When a breaker pole opens on a fault of up to 10 kA at 240 V, an arc burns between its contacts. We need a part beside the gap that draws the arc in, splits and cools it, and lets the gas through to the rear. It may touch no live part.

Datum: the centre of the fixed contact's face. The moving contact travels down from it by about 15 mm. Its arm is 10.8 mm wide, enters from the front and swings as far as 4.3 mm behind the datum.

The case has a pocket for the part, 17.7 mm wide and centred on the arm. It runs from 2.7 mm in front of the datum to 6.7 mm behind, and from 3.1 to 14.4 mm below. A gas channel 14 mm wide lies behind it. The arm must pass freely at every height. Each breaker has two poles, which makes 600,000 parts a year.

An arc is drawn magnetically towards steel, so a steel U stands round the gap, open at the front for the arm. It is connected to nothing: an arc that enters it is split in two, and the cold metal takes heat from it.

The U is pressed from 0.8 mm DC01 in a progressive die and nickel plated. It is 17.4 mm wide outside and 15.8 mm inside, which leaves (15.8 − 10.8) / 2 = 2.5 mm on each side of the arm. The back wall's inner face is 5.8 mm behind the contact's centre, 1.5 mm clear of the arm's swing. At 11 mm high, the U covers most of the contact's travel and stays about 3 mm below the fixed contact.

Gas has to leave to the rear, so the back wall has three slots of 10 × 1.6 mm, together about 46 mm². They end 2.1 mm short of the bends, and the strips between them are 1.6 mm wide, twice the sheet's thickness.

The model, in build123d:

```python
"""Arc chute. X points to the rear, Y up, Z across the arm.

The origin is the middle of the back wall's outer face, 6.6 mm behind and 8.8 mm below the centre of the fixed contact's face.
"""

from build123d import *

CHUTE_T = 0.8
CHUTE_R = 0.8
CHUTE_W = 17.4
CHUTE_X = (44, 53.2)
CHUTE_H = 11
CHUTE_SLOT, CHUTE_SLOTS, CHUTE_STEP = (10, 1.6), 3, 3.2


def outline(corners):
    """A face from corners (x, y), or (x, y, radius) where they are rounded."""
    with BuildSketch() as sketch:
        Polygon(*[c[:2] for c in corners], align=None)
        for x, y, radius in [c for c in corners if len(c) == 3]:
            fillet(sketch.vertices().sort_by_distance((x, y, 0))[0], radius)
    return sketch.face()


def flange(origin, along, up, width, thickness, radius, corners):
    """A square bend from a sheet's edge, and the flat beyond it (x along the edge, y on from the bend)."""
    edge = Plane(origin, x_dir=along, z_dir=up)  # on the sheet's inner face; y points off the edge
    with BuildPart() as bent:
        with BuildSketch(Plane.XZ):
            with Locations((0, -thickness / 2)):
                Rectangle(width, thickness)
        revolve(axis=Axis((0, 0, radius), (1, 0, 0)), revolution_arc=90)
        with BuildSketch(Plane.XZ.offset(-radius)):
            add(outline([(c[0], c[1] + radius, *c[2:]) for c in corners]))
        extrude(amount=thickness, dir=(0, 1, 0))
    return bent.part.moved(edge.location)


def tab(width, length, radius=0.6):
    return [(-width / 2, 0), (width / 2, 0), (width / 2, length, radius), (-width / 2, length, radius)]


CHUTE_BEND = CHUTE_W / 2 - CHUTE_T - CHUTE_R
CHUTE_CHEEK = tab(CHUTE_H, CHUTE_X[1] - CHUTE_X[0] - CHUTE_T - CHUTE_R)

# a vented steel U round the contact gap; it touches no live part, so the arc that it draws in is split in two
with BuildPart() as chute:
    with BuildSketch(Plane.YZ):
        Rectangle(CHUTE_H, 2 * CHUTE_BEND)
        with GridLocations(CHUTE_STEP, 0, CHUTE_SLOTS, 1):
            SlotOverall(*CHUTE_SLOT, rotation=90, mode=Mode.SUBTRACT)
    extrude(amount=-CHUTE_T)
    for way in (1, -1):
        add(flange((-CHUTE_T, 0, way * CHUTE_BEND), (0, -way, 0), (-1, 0, 0), CHUTE_H, CHUTE_T, CHUTE_R, CHUTE_CHEEK))

result = chute.part
```
